A servo steers a school robot truck by swinging a slotted acetal arm, which pushes a cross rod to left and right. One pin under the rod transmits the push.

From the rod's underside, downwards:
- the rod itself is 1.6 mm thick and has a 3.2 mm hole for the pin's fixing, which ends in a nylon cap nut on top of the rod;
- the arm lies between 5.0 and 7.5 mm down. Its slot is 6.0 mm wide, and the pin slides along it by less than a millimetre as the arm turns;
- the rod, with its pin already fixed, is lowered onto the arm from above, and lifts off the same way.

The servo gives 1 N m at most, and the pin lies 20 mm from its axis. Play in the slot is felt directly as loose steering. No lubrication. 3,000 pins a year.

The push is 1 / 0.020 = 50 N. A journal 5.8 mm in diameter leaves 0.2 mm in the slot, which limits loose steering and still slides dry.

That diameter also solves the assembly. I clamp the pin with an M3 screw from below, through a thread that runs right through, and into the cap nut above the rod. The screw's 5.6 mm pan head is smaller than the journal, so pin and head drop through the slot together.

Above the journal a hexagon 3 mm high seats on the rod and takes a spanner. The journal is 4.5 mm long: it starts 2 mm above the arm and ends level with the arm's underside, so all but the 0.3 mm end chamfer bears. The slot's sides are flat, so the round journal touches them along a line, with 50 / 2.2 = 22.7 N/mm. At a contact modulus of 3,100 MPa for acetal on brass and a radius of 2.9 mm, the peak pressure is √(22.7 × 3,100 / (π × 2.9)) = 88 MPa. Acetal yields at about 65 MPa in tension, but under such a line only from about 1.67 × 65 = 109 MPa, so the slot bears the full push. Bending at the hexagon is 50 × 3.1 = 155 N mm, about 9 MPa.

It is turned from 7 mm brass hexagon bar, which needs no milling, and nickel plated.

CAD program (build123d, mm):

```python
"""Steering pin. It hangs under the cross rod, and runs in the arm's slot. Drawn upside down: z = 0 is the rod's underside, and +z points down."""

from build123d import *

PIVOT_AF = 7  # the pins are turned from hexagon bar
STEERING_PIN = (3, 5.8, 4.5)
CORNER_D, CORNER_CHAMFER = 8.2, 0.7  # the hexagon's corners are chamfered from this circle
END_CHAMFER = 0.3
UP = (Align.CENTER, Align.CENTER, Align.MIN)


def pivot_pin(height, journal_d, journal_l):
    """A hexagon on z = 0 with a journal above it, tapped through for the screw that clamps it to its plate."""
    with BuildPart() as pin:
        Cylinder(CORNER_D / 2, height, align=UP)
        chamfer(pin.edges().filter_by(GeomType.CIRCLE), CORNER_CHAMFER)
        with BuildSketch():
            RegularPolygon(PIVOT_AF / 2, 6, major_radius=False)
        extrude(amount=height, mode=Mode.INTERSECT)
        with Locations((0, 0, height)):
            Cylinder(journal_d / 2, journal_l, align=UP)
        chamfer(pin.edges().group_by(Axis.Z)[-1], END_CHAMFER)
        Cylinder(1.5, height + journal_l, align=UP, mode=Mode.SUBTRACT)
    return pin.part


result = pivot_pin(*STEERING_PIN)
```
